In a robot joint, wires pass through a metal tube and twist by up to a turn either way. Each end of the tube needs a guard that keeps its edge off their insulation.

- Tube: bore 13 mm, 15 mm outside at its ends. Inside is a groove 13.7 mm across, from 5.5 to 7.5 mm below the end face.
- At one end the tube stands only 0.2 mm proud of a ball bearing. The bearing's turning inner ring is 17.4 mm across, and nothing that turns with the tube may reach past it.
- Wires: two power wires of 3 mm and a thin twisted pair. Leave them an opening of at least 10 mm.
- It goes in by hand without tools or glue, and stays in when the wires are pulled.
- 21,000 a year.

The guard has to be smooth, thin and quick to fit, and 21,000 a year pay for a mould. Acetal is slippery against insulation and springy enough for a snap.

A shank 12.96 mm across slides into the 13 mm bore and reaches 8 mm down, past the groove. Its wall is about 1 mm, which leaves an 11 mm opening. Two barbs, each 2.5 mm wide, measure 13.6 mm across their tips. They dent the thin wall on the way in and spring out in the groove. Their lower side is a ramp and their upper side is square, so they enter easily and catch when pulled. A full ring of barb would have to shrink the whole shank.

The head is 17 mm across and 2 mm high. It covers the tube's end and stays within the bearing's inner ring. A 0.8 mm chamfer opens its mouth for the wires. The bore widens by 0.3 mm toward both ends, so that the cores draw out.

The model, in CadQuery:

```python
"""Large wire bush."""

import math
import cadquery as cq

TUBE_D = 17
TUBE_BORE = 13
EDGE = 0.4
FIT = 0.02
BUSH_SHANK = 8
BUSH_HEAD = 2
BUSH_WALL = 1
BEAD = 0.3
BEAD_W = 2.5
BEAD_AT = 6.5


def chamfered(corners):
    """A closed outline; a third figure at a corner is its chamfer."""
    points = []
    for before, corner, after in zip(corners[-1:] + corners[:-1], corners, corners[1:] + corners[:1]):
        for other in (before, after) if len(corner) > 2 else ():
            share = corner[2] / math.dist(corner[:2], other[:2])
            points.append(tuple(c + (o - c) * share for c, o in zip(corner[:2], other[:2])))
        points += [corner] if len(corner) == 2 else []
    return points


def turned(corners):
    """A turned piece, from (radius, z) corners."""
    return cq.Workplane("XZ").polyline(chamfered(corners)).close().revolve(360, (0, 0, 0), (0, 1, 0))


shank, bore, tip = TUBE_BORE / 2 - FIT, TUBE_BORE / 2 - BUSH_WALL, TUBE_BORE / 2 + BEAD

beads = turned([
    (shank - 0.1, -BEAD_AT - 1.2), (tip, -BEAD_AT), (tip, -BEAD_AT + 0.8), (shank - 0.1, -BEAD_AT + 0.8),
]).intersect(cq.Workplane("XY").box(BEAD_W, TUBE_D, 2 * BUSH_SHANK))

bush = turned([
    (bore + 0.15, -BUSH_SHANK), (shank, -BUSH_SHANK, 0.3), (shank, 0), (TUBE_D / 2, 0),
    (TUBE_D / 2, BUSH_HEAD, EDGE), (bore + 0.15, BUSH_HEAD, 0.8), (bore, 0),
])

result = bush.union(beads)
```
